- Keeps a plastic tote from sliding on a robot's metal tray; one lies on each of two parallel tines.
- Tote and goods: up to 32.6 kg, shared by both tines.
- The robot brakes at 2 m/s², at times with nothing in front of the tote.
- Flat surface available on each tine: 33 mm wide from the inner edge, outside which lie a sensor's opening and flush screw heads. It runs 480 mm back from the tine's front end, whose inner corner has a 20 mm radius.
- The tote must rest on this part alone, clear of the metal.
- Totes are set down and lifted off all day, in a dry and dusty hall.
- 2,000 a year.

A stop at 2 m/s² needs a friction coefficient of 2 / 9.81 = 0.2. Bare painted metal under a plastic tote is doubtful there, and rubber gives a good margin. NBR sheet also stands wear.

The strip is 24 mm wide and 420 mm long. It fits inside the 33 mm of free surface with a few millimetres to spare on each side. The load is 320 N over two strips, or 320 / (2 x 24 x 420) = 0.016 MPa. Such light pressure barely squeezes the rubber, so 1 mm is enough to keep the tote off the metal.

The shape is a plain rectangle, cut from sheet on a steel-rule die, which costs little to make. Corners of 4 mm radius are harder to peel up than sharp ones. There are no holes, because the strip is glued down.

The part in CadQuery (millimetres):

```python
"""Grip strip. x = 0 is one long edge, z = 0 the tine's top face.

y and GRIP_X are measured from the robot's middle: the tine's front end is at y = -233, its inner edge at 140.
"""

import cadquery as cq

GRIP_T, GRIP_X, GRIP_Y, GRIP_R = 1, (146, 170), (-215, 205), 4  # rubber strips under the tote

result = (
    cq.Workplane("XY")
    .center((GRIP_X[1] - GRIP_X[0]) / 2, (GRIP_Y[0] + GRIP_Y[1]) / 2)
    .rect(GRIP_X[1] - GRIP_X[0], GRIP_Y[1] - GRIP_Y[0])
    .extrude(GRIP_T)
    .edges("|Z")
    .fillet(GRIP_R)
)
```
